Our delivery robot must never stop for a puncture, so its tyres hold no air. You design the filling between the rubber tyre and the hub.

Datum: the tyre's mid-plane. The hub is a plain aluminium barrel, 132 mm across, from a flange face 22 mm inboard to its end 27.5 mm outboard. The tyre is 216 mm across and 72 mm wide with rounded shoulders. Keep at least 10 mm of rubber under the tread and at the sides.

Each wheel carries 135 N all day and up to 1000 N when it hits a kerb. The filling should soften such knocks and add little weight. It is bonded to the hub, and the rubber encloses it. Six wheels a robot, 600 a year.

Solid rubber would survive, but it is heavy and hard. A foam ring takes up the knocks and weighs little, and it is foamed to shape inside the cured tyre, with no machining.

The bore is 132.1 mm, a close fit on the barrel with room for adhesive. The ring is 44 mm wide, centred on the tyre, so its inboard face rests against the hub's flange at 22 mm. The outside is 190 mm. That leaves 13 mm of rubber under the tread and 12 to 14 mm at the side walls, above the 10 mm asked.

The outer edges have a 16 mm radius, which follows the tyre's rounded shoulders and avoids a sharp corner where rubber and foam flex.

A kerb's edge presses 1000 N into a narrow strip of the tread. Spreading at 45 degrees through 13 mm of rubber, the load reaches the foam over about 26 x 44 mm, which makes 0.87 MPa if the side walls take no share. The foam's grade must be chosen to spring back from that.

The part in OpenSCAD (millimetres):

```openscad
// Tyre core.

$fn = 192;

HUB_R = 66;

TYRE_BORE = HUB_R + 0.05;
CORE_R = 95;
CORE_HALF = 22;
FILLET_R = 16;

rotate_extrude()
    intersection() {
        // rounded section, full width across the axis
        offset(r = FILLET_R)
            offset(delta = -FILLET_R)
                square([2 * CORE_R, 2 * CORE_HALF], center = true);

        // keep what lies outside the bore
        translate([TYRE_BORE, -CORE_HALF - 1])
            square([CORE_R, 2 * CORE_HALF + 2]);
    }
```
